We need a cover for the gap between a winch box's lid and the machine's front, so that bark and rain don't fall in behind the lid.

Measure from the front face of the 19 mm square steel bar that crosses the machine's front, and from the plane of the lid's top. The bar is 608 mm long and reaches from 9 mm below that plane to 10 mm above it. The lid is 608 mm wide, and its rear edge lies 63 mm ahead of the bar. A notch in that edge, 77 mm wide and 153 mm deep, lets three of the box's hose pipes come up; it lies from 185 to 262 mm to the right of the middle. The box's two side walls run back under the gap, with their tops 8 mm below the lid's plane and their outer faces 603 mm apart.

The box is taken off forwards, and the lid upwards, with the cover left in place. There is no working load. It lives outdoors in mud and rain. 15 a year.

The cover has to stay on the machine while the box slides out beneath it, so it belongs to the bar and not to the box. I make it a plain strip of S355, laser-cut, welded by its rear edge to the bar's front face and painted with the frame.

Its top lies flush with the lid. Below it I have 8 mm to the box's side walls. Sheet of 6.35 mm leaves 1.65 mm of air there, while the next gauge, 7.94 mm, would leave almost none.

The strip is 59 mm deep, which leaves a 4 mm slit to the lid's edge, enough for the lid to lift off without catching. It is 603 mm long, as wide as the box across its sides. It needs no holes and no bends.

The strip alone doesn't keep everything out: rain runs in through the slit, and at the lid's notch a hole 77 mm wide and 157 mm long stays open round the pipes, to bark as well. So I ask the lid's designer for an apron of 5 mm rubber, glued to the lid's top in a band 25 mm wide along its rear edge and round the notch. It is 603 mm long like the strip, spans the notch, laps the strip by 10 mm and is slit from its rear edge to the pipes, so that it lifts off with the lid, past the hoses, and slides forwards off the strip with the box. Rubber of 3 mm would bend nearly five times as far under bark that lands on the notch. The strip's top stays flat and bare for the apron to lie on.

A few drops will still follow the pipes and the cut in the rubber, and some rain from the strip's top will creep under the loose lap, most of all with the machine's nose down; this water leaves by the air slots in the box's floor. Without the apron, the strip doesn't meet the need.

CAD program (FreeCAD, mm):

```python
"""Ledge strip. Covers the gap behind the winch box's lid.

The bar's front face is x = 0.95, with the lid towards -x; z = 0 is the strip's underside, 6.35 below the plane of the lid's top.
"""

import FreeCAD as App
import Part
from FreeCAD import Vector

T6 = 6.35
T19 = 19.05
FRONT_WALL_X = 20
NOSE_LUG_Y = 301.5
COVER_X = (-345, -62)

x0 = COVER_X[1] + 4
x1 = FRONT_WALL_X - T19
t = T6

part = Part.makeBox(x1 - x0, 2 * NOSE_LUG_Y, t, Vector(x0, -NOSE_LUG_Y, 0))

result = part
Part.show(result)
```
